The last fixed piece of a robot's forearm is a fork. A tilting unit with the tool swings in it, driven by a motor behind it.

Origin: wrist centre; x forward, y left.

- Rear joint at x = −615: eight M12 at (±101, ±73) and (±73, ±101), two 10 mm dowels at (±103, 30).
- The tilting unit fills y = −96 to 96, and its tail sweeps a 185 mm radius behind the axis. Bare, it tilts 130° each way, which brings the rim of its tool flange to x = −209, z = ±125; with the gripper and its hose on, the controller allows 105°.
- Right: a reducer with a 190 mm spigot, seated at y = −122 on twelve M8 (212 mm circle). A bearing on the left centres it.
- Left: that bearing, 125 mm outside and 13 mm wide, ends at y = 118 and must float endways.
- Gears: motor axis at x = −330, on a 206 mm plate seated at y = −134; idler axis at x = −192.5. They run in grease.
- Cables to the tilting unit pass on the left. They enter through a plate on the rear joint's face, held by two M6 at (0, ±72). An air hose is clipped under the right prong at x = −300.
- A 10 mm gauge pin through the left prong, at x = −78, z = 0, holds the tilting unit at its zero.
- Load 1,180 N, 480 mm beyond the centre; drive peak 1,950 N m.
- Every kilogram here burdens the whole arm. 400 a year.

Mass at the arm's end counts most, so the housing is aluminium A356, sand-cast and heat-treated to T6. Cores form a gear room in the right prong, a cable room in the left one and a hollow root for the motor.

The prongs stand 199 mm apart, 4 mm clear of the tilting unit on the right and 3 mm on the left. The fork's root lies 222 mm behind the axis, 37 mm clear of the tail's sweep. Towards its top and bottom it comes forward to 218 mm, and there the bare tool flange's rim passes within 9 mm at the full 130°. At the rear joint the resting load brings 1,180 × (0.615 + 0.48) = 1.3 kN m, shared by eight M12 in threads 30 mm deep, as aluminium needs. The drive's peak can throw the load with 1,950 / 0.48 = 4,060 N, which makes 4.06 × 1.095 = 4.4 kN m. That pulls the outermost screws with 4.4 × 0.101 / (4 × 0.073² + 4 × 0.101²) = 7.2 kN each, far below the 40 kN or so to which an M12 of grade 8.8 is tightened.

The reducer's bore is 190.3 mm. That play lets the left bearing set the axis before the case is screwed tight; two tight seats would strain each other. The left seat's floor lies 2 mm behind the bearing, so its outer ring can float.

The gear room's rim is milled flat at y = −179 for a sealed cover, and the cable room's at y = 156. A boss inside the gear room carries the idler's pin.

The model, in CadQuery:

```python
"""Wrist housing."""

import math
import cadquery as cq

FOREARM_LENGTH = 1500
DRAFT = 1.2
DOWEL_SLIP = 10.1  # the hole that a dowel slides into
LEAD_IN = 1  # the chamfer at the mouth of a milled seat or spigot
J5_FLOAT = 0.3
GAUGE = 10  # a gauge pin or key of this size goes across each axis at its zero, to master the encoder
PITCH = {6: 1, 10: 1.5, 12: 1.75}
TAP_DRILL = {6: 5, 10: 8.5, 12: 10.2}
EYE_SINK = 18
MODULE = 2.5
WRIST_PINION = 24
J5_IDLER = 86
J5_WHEEL = 68
J5_CASE_RING = (212, 12)  # circle, count
J5_PLATE_RING = (190, 6)
IDLER_RING = (46, 4)
TILT_BEARING = (100, 125, 13)
FLOAT = 2  # room behind the outer ring of a bearing that must not locate
WRIST_JOINT_X = 885
WRIST_SQUARE = 232
WRIST_SCREWS = [(sy * a, sz * b) for a, b in ((101, 73), (73, 101)) for sy in (1, -1) for sz in (1, -1)]
WRIST_DOWELS = [(103, 30), (-103, 30)]
GEAR_SIDE = -179
RIGHT_PRONG = -100
LEFT_PRONG = 99
CABLE_FLOOR = 118
CABLE_SIDE = 156
FORK_X = -222
J5_CASE_Y = -122
J5_MOTOR_Y = -134
J5_SPIGOT_D = 190
J5_CASE_D = 230
J5_PLATE_D = 206
IDLER_X = -MODULE * (J5_IDLER + J5_WHEEL) / 2
IDLER_Y, IDLER_FLANGE, IDLER_ROOT = -138, (60, 8), 20
J5_MOTOR_X = IDLER_X - MODULE * (J5_IDLER + WRIST_PINION) / 2
GEAR_COVER = [(-472, -102, 20), (-290, -152, 400), (-60, -174, 600), (174, -168, 125), (174, 168, 125), (-60, 174, 600), (-290, 152, 400), (-472, 102, 20)]
CABLE_COVER = [(-472, -92, 25), (-290, -118, 300), (108, -108, 100), (108, 108, 100), (-290, 118, 300), (-472, 92, 25)]
GEAR_COVER_SCREWS = [(x, s * z) for x, z in ((-457, 90), (-285, 136), (-100, 155), (70, 154), (158, 65)) for s in (1, -1)]
CABLE_COVER_SCREWS = [(x, s * z) for x, z in ((-456, 78), (-280, 103), (-90, 99), (68, 68)) for s in (1, -1)]
GEAR_RIM = 29
J5_GAUGE_X = -78
Z = cq.Vector(0, 0, 1)


def polar(radius, angle):
    return radius * math.cos(math.radians(angle)), radius * math.sin(math.radians(angle))


def spots(ring):
    """The places of a screw ring; it straddles the x axis."""
    circle, count = ring
    return [polar(circle / 2, (180 + 360 * k) / count) for k in range(count)]


def outline(corners, plane="XY", offset=0):
    """A wire with straight sides through corners (u, v) or (u, v, radius)."""
    work = cq.Workplane(plane).workplane(offset=offset)
    for k, here in enumerate(corners):
        before, after = corners[k - 1], corners[(k + 1) % len(corners)]
        tip, radius = cq.Vector(*here[:2]), here[2] if len(here) > 2 else 0
        a, b = (cq.Vector(*before[:2]) - tip).normalized(), (cq.Vector(*after[:2]) - tip).normalized()
        half = a.getAngle(b) / 2
        start, end = tip + a * (radius / math.tan(half)), tip + b * (radius / math.tan(half))
        work = work.lineTo(start.x, start.y) if k else work.moveTo(start.x, start.y)
        if radius:
            middle = tip + (a + b).normalized() * (radius * (1 / math.sin(half) - 1))
            work = work.threePointArc((middle.x, middle.y), (end.x, end.y))
    return work.close()


def oblong(u0, u1, v0, v1, radius=0):
    return [(u0, v0, radius), (u1, v0, radius), (u1, v1, radius), (u0, v1, radius)]


def inset(corners, by, least=8):
    """Anticlockwise corners, moved inward."""
    moved = []
    for before, here, after in zip(corners[-1:] + corners[:-1], corners, corners[1:] + corners[:1]):
        tip = cq.Vector(*here[:2])
        a = Z.cross(tip - cq.Vector(*before[:2])).normalized()
        b = Z.cross(cq.Vector(*after[:2]) - tip).normalized()
        tip = tip + (a + b) * (by / (1 + a.dot(b)))
        moved.append((tip.x, tip.y, max(here[2] - math.copysign(by, a.cross(b).z), least)))
    return moved


def prism(corners, low, high, plane="XY"):
    return outline(corners, plane, low).extrude(high - low)


def side_slab(corners, y):
    """An outline seen from the side, in x and z, drawn from the parting plane to y with draft."""
    far = inset(corners, abs(y) * math.tan(math.radians(DRAFT)), 0)
    wires = [outline(corners, "XZ").val(), outline(far, "XZ", -y).val()]
    return cq.Workplane(obj=cq.Solid.makeLoft(wires, True))


def rod(plane, at, d, long):
    return cq.Workplane(plane, origin=at).circle(d / 2).extrude(long)


def flowing(rows, section, count=18):
    """A loft through rows of sizes, taken at even steps on curves that never overshoot them."""
    rates = [[(v - u) / (b[0] - a[0]) for u, v in zip(a, b)] for a, b in zip(rows, rows[1:])]
    slopes = [rates[0], *([2 * p * q / (p + q) if p * q > 0 else 0 for p, q in zip(a, b)] for a, b in zip(rates, rates[1:])), rates[-1]]
    wires = []
    for step in range(count):
        s = rows[0][0] + (rows[-1][0] - rows[0][0]) * step / (count - 1)
        k = max(i for i in range(len(rows) - 1) if rows[i][0] <= s)
        h = rows[k + 1][0] - rows[k][0]
        t = (s - rows[k][0]) / h
        row = [(1 + 2 * t) * (1 - t) ** 2 * a + t * (1 - t) ** 2 * h * p + t * t * (3 - 2 * t) * b + t * t * (t - 1) * h * q
               for a, b, p, q in zip(rows[k], rows[k + 1], slopes[k], slopes[k + 1])]
        wires.append(section(*row).val())
    return cq.Workplane(obj=cq.Solid.makeLoft(wires))


def drafted_box(u0, u1, v0, v1, r0, r1):
    """A rounded section that is widest in v at u = 0, the parting; r0 rounds its corners at u0, r1 those at u1."""
    a, b = (abs(u) * math.tan(math.radians(DRAFT + 0.3)) for u in (u0, u1))
    return [(0, v0), (u1, v0 + b, r1), (u1, v1 - b, r1), (0, v1), (u0, v1 - a, r0), (u0, v0 + a, r0)]


def holes(face, places, d, deep, core, end):
    """Holes of full diameter to one depth, with the core drill's hole going on to its end."""
    shape = [(0, 0.5), (d / 2, 0.5), (d / 2, -deep), (core / 2, -deep), (core / 2, -end), (0, -end - core / 2 * math.tan(math.radians(20)))]
    tool = cq.Workplane("XZ").polyline(shape).close().revolve(360, (0, 0, 0), (0, 1, 0)).val()
    return face.pushPoints(places).eachpoint(lambda loc: tool.moved(loc), True)


def tapped(face, places, m, deep):
    return holes(face, places, m, deep, TAP_DRILL[m], deep + 2 * PITCH[m])


def reamed(face, places, d, deep):
    return holes(face, places, d, deep, d - 0.3, deep + 2)


def lead_in(d, y, way):
    """The chamfer at the mouth of a seat that opens toward way along y."""
    r = d / 2 + LEAD_IN
    return cq.Solid.makeCone(r - 2, r + 1, 3, cq.Vector(0, y - 2 * way, 0), cq.Vector(0, way, 0))


def gear_face(y):
    """Looks to -y; its coordinates are x and z."""
    return cq.Workplane("XZ", origin=(0, y, 0))


def cable_face(y):
    """Looks to +y; its coordinates are x and -z."""
    return cq.Workplane(cq.Plane((0, y, 0), (1, 0, 0), (0, 1, 0)))


OUTLET_SCREWS = [(0, -72), (0, 72)]
WRIST_REAR = WRIST_JOINT_X - FOREARM_LENGTH
WRIST_ROWS = [  # x, right, left, half height, rounding
    (WRIST_REAR - 10, -116, 116, 116, 34), (WRIST_REAR + 35, -116, 116, 116, 34), (-540, -124, 118, 108, 40), (-470, -160, 141, 104, 36), (-330, -168, 146, 126, 30), (FORK_X + 10, -168, 146, 132, 30)]
WRIST_CLIP, WRIST_HOSE_CLIP = (-195, CABLE_FLOOR, 42), (-300, -140, -153)


def wrist_section(x, right, left, half, radius):
    return outline(drafted_box(right, left, -half, half, radius, radius), "YZ", x)


def wrist_housing_body():
    return (
        flowing(WRIST_ROWS, wrist_section, 14)
        .union(side_slab(inset(GEAR_COVER, -4), GEAR_SIDE))
        .union(side_slab(inset(CABLE_COVER, -4), CABLE_SIDE))
        .union(side_slab(oblong(WRIST_HOSE_CLIP[0] - 16, WRIST_HOSE_CLIP[0] + 16, WRIST_HOSE_CLIP[2] - 6, -110, 8), GEAR_SIDE + 4))
    )


def wrist_gap():
    """The room between the prongs, and beside the body where the right prong stands over it."""
    half = [(220, 220, 10), (-490, 220, 10), (-470, 107, 10), (-330, 129, 200), (FORK_X + 4, 135, 10), (FORK_X, 60, 60)]
    corners = half + [(x, -z, r) for x, z, r in half[::-1]]
    return side_slab(corners, RIGHT_PRONG).union(side_slab(corners, LEFT_PRONG))


def wrist_housing_room():
    idler_boss = (
        cq.Workplane("XZ", origin=(IDLER_X, RIGHT_PRONG, 0))
        .circle((IDLER_FLANGE[0] + 6) / 2)
        .extrude(RIGHT_PRONG - IDLER_Y + 3, taper=DRAFT)
    )
    # lugs for the cable plate
    lugs = cq.Workplane("YZ", origin=(WRIST_REAR - 8, 0, 0)).pushPoints([(0, 80), (0, -80)]).circle(18).extrude(34)
    return (
        prism(inset(GEAR_COVER, GEAR_RIM), -J5_CASE_Y + 3, -GEAR_SIDE + 30, "XZ")
        .cut(prism(oblong(-500, FORK_X + 8, -200, 200), 0, -J5_MOTOR_Y + 3, "XZ"))
        .cut(idler_boss)
        .union(prism(inset(CABLE_COVER, 24), -CABLE_SIDE - 30, -CABLE_FLOOR - 2, "XZ"))
        .union(prism([(-460, -88, 20), (-330, -108, 60), (FORK_X - 14, -112, 20), (FORK_X - 14, 112, 20), (-330, 108, 60), (-460, 88, 20)], -106, 116, "XZ"))
        .union(prism(oblong(-440, -240, -72, 86, 24), -130, 0, "XZ"))
        .union(rod("XZ", (J5_MOTOR_X, -100, 0), 172, 60))
        .union(rod("YZ", (WRIST_REAR - 50, 0, 0), 174, 230))
        .union(prism(oblong(-101, 101, -89, 89, 26), WRIST_REAR + 38, -450, "YZ"))
        .union(prism([(-570, -96), (-540, -108, 40), (-486, -128, 20), (-452, -128, 8), (-452, 114), (-480, 122, 20), (-540, 104, 40), (-570, 96)], -78, 78))
        .cut(lugs)
    )


body = (
    wrist_housing_body()
    .cut(wrist_housing_room())
    .cut(wrist_gap())
    .cut(rod("XZ", (0, -60, 0), J5_SPIGOT_D - 6, 100))
    .cut(rod("XZ", (0, 130, 0), 116, 130))
)

# the gear side
body = (
    body.cut(rod("XZ", (0, J5_CASE_Y, 0), J5_CASE_D + 4, 4))
    .cut(rod("XZ", (0, RIGHT_PRONG + 1, 0), J5_SPIGOT_D + J5_FLOAT, 24))
    .cut(lead_in(J5_SPIGOT_D + J5_FLOAT, J5_CASE_Y, -1))
    .cut(rod("XZ", (J5_MOTOR_X, J5_MOTOR_Y, 0), J5_PLATE_D, 4))
    .cut(rod("XZ", (IDLER_X, IDLER_Y, 0), IDLER_FLANGE[0] + 10, 4))
    .cut(reamed(gear_face(IDLER_Y), [(IDLER_X, 0)], 20, IDLER_ROOT + 2))
    .cut(tapped(gear_face(IDLER_Y), [(IDLER_X + u, v) for u, v in spots(IDLER_RING)], 6, 19))
    .cut(gear_face(J5_CASE_Y).pushPoints(spots(J5_CASE_RING)).circle(4).extrude(-22))
    .cut(gear_face(J5_MOTOR_Y).pushPoints([(J5_MOTOR_X + u, v) for u, v in spots(J5_PLATE_RING)]).circle(3).extrude(-18))
    .cut(tapped(gear_face(GEAR_SIDE), GEAR_COVER_SCREWS, 6, 14))
)

# for a lifting eye
body = (
    body.cut(rod("XZ", (WRIST_REAR + 20, 2 - WRIST_SQUARE / 2, 0), EYE_SINK, 8))
    .cut(tapped(gear_face(2 - WRIST_SQUARE / 2), [(WRIST_REAR + 20, 0)], 10, 17))
)

# the cable side
bearing_y = CABLE_FLOOR - TILT_BEARING[2] - FLOAT
clip_flat = (
    cq.Workplane("XZ", origin=(WRIST_CLIP[0], CABLE_FLOOR, WRIST_CLIP[2] - 10))
    .rect(30, 50)
    .extrude(-3)
    .edges("|Y")
    .fillet(10)
)
body = (
    body.cut(rod("XZ", (0, bearing_y, 0), TILT_BEARING[1], -18))
    .cut(lead_in(TILT_BEARING[1], bearing_y + 17, 1))
    .cut(reamed(cable_face(CABLE_FLOOR + 2), [(J5_GAUGE_X, 0)], GAUGE, 22))
    .cut(clip_flat)
    .cut(tapped(cable_face(CABLE_SIDE), CABLE_COVER_SCREWS, 6, 14))
    .cut(tapped(cable_face(CABLE_FLOOR), [(WRIST_CLIP[0], -WRIST_CLIP[2])], 6, 14))
)

# the rear face
rear = cq.Workplane(cq.Plane((WRIST_REAR, 0, 0), (0, -1, 0), (-1, 0, 0)))
body = (
    body.cut(rod("YZ", (WRIST_REAR, 0, 0), 310, -12))
    .cut(tapped(rear, OUTLET_SCREWS, 6, 14))
    .cut(tapped(rear, WRIST_SCREWS, 12, 30))
    .cut(reamed(rear, WRIST_DOWELS, DOWEL_SLIP, 17))
)

# the hose clip's seat
under = cq.Workplane(cq.Plane(WRIST_HOSE_CLIP, (1, 0, 0), (0, 0, -1)))
hose_flat = cq.Workplane("XY", origin=WRIST_HOSE_CLIP).rect(40, 104).extrude(-6).edges("|Z").fillet(10)
body = body.cut(hose_flat).cut(tapped(under, [(0, 0)], 6, 14))

result = body
```
